A fan tray draws part of its air from a plenum on its left. This wall closes that side of the box and lets the air through. Positions are y back from its front edge and z from mid-height.

- Side to close: 109.7 mm long, 199.6 mm high.
- M3 nuts behind it: (6.2, 0), (102.7, -75), (102.7, 67.5) and (102.7, 91).
- Flanges lying against its inside: the rear one from y = 97.9 back, the lid's from z = 85.8 up, the floor's from z = -88 down, and the fan plate's from y = 20.4 forward.
- The bay's side is about 0.7 mm away, and the tray slides past it: nothing may stand proud.
- As much open area as the sheet allows behind the fan's middle, which is at y = 46.
- 4,000 a year; no load beyond handling.

With flanges behind all four of its edges, the wall can stay a flat plate: 1.2 mm zinc-coated DX51D, turret punched, with no bend at all.

The inlet is a grid of 3 by 10 squares, 16 mm wide at 17.7 mm pitch. One square punch makes all thirty. They open 7,680 mm², and the 1.7 mm webs block only 15% of the grid's area. The grid runs from y = 46.5 to 97.9, so it ends where the rear flange begins. Its top edge, at z = 85.7, stays just below the lid's flange. At the bottom it overlaps the floor's flange by under 2 mm, which costs little air.

Four M3 screws hold the wall. Their countersinks are 0.85 mm deep in the 1.2 mm sheet, so the heads sit flush and the side slides freely in its bay.

The part in CadQuery (millimetres):

```python
"""Left wall. Here y counts from the tray's face, 26.3 mm before the wall's front edge."""

import cadquery as cq

W, H, D = 233, 200, 136
T = 1.2
RIM, SEAM = 26, 0.3  # depth of the tray's front cover, and the gap between it and this wall
FIT = 0.2  # the box is this much smaller than the cover on each side
BOX_W, BOX_H = W - 2 * FIT, H - 2 * FIT
BOX_L, BOX_Y = D - RIM - SEAM, (D + RIM + SEAM) / 2  # length and middle of the box behind the cover
CELL, CELL_PITCH, GRID_Y, GRID_Z, GRID_COUNT = 16, 17.7, 98.5, -2, (3, 10)
SINK_D = 5.5
SINK_HOLE = 3.8
PLATE_SCREW_Y = 32.5
REAR_SCREW_Y = 129
REAR_SCREW_Z = (-75, 67.5)
LID_SCREW_Z = 91

WALL_SEATS = [
    (0, PLATE_SCREW_Y),
    *[(z, REAR_SCREW_Y) for z in REAR_SCREW_Z],
    (LID_SCREW_Z, REAR_SCREW_Y),
]

wall = (
    cq.Workplane("YZ", origin=(-BOX_W / 2, 0, 0))
    .moveTo(BOX_Y, 0)
    .rect(BOX_L, BOX_H)
    .center(GRID_Y, GRID_Z)
    .rarray(CELL_PITCH, CELL_PITCH, *GRID_COUNT)
    .rect(CELL, CELL)
    .extrude(T)
)

result = (
    wall.copyWorkplane(cq.Workplane("ZY", origin=(-BOX_W / 2, 0, 0)))
    .pushPoints(WALL_SEATS)
    .cskHole(SINK_HOLE, SINK_D, 90)
)
```
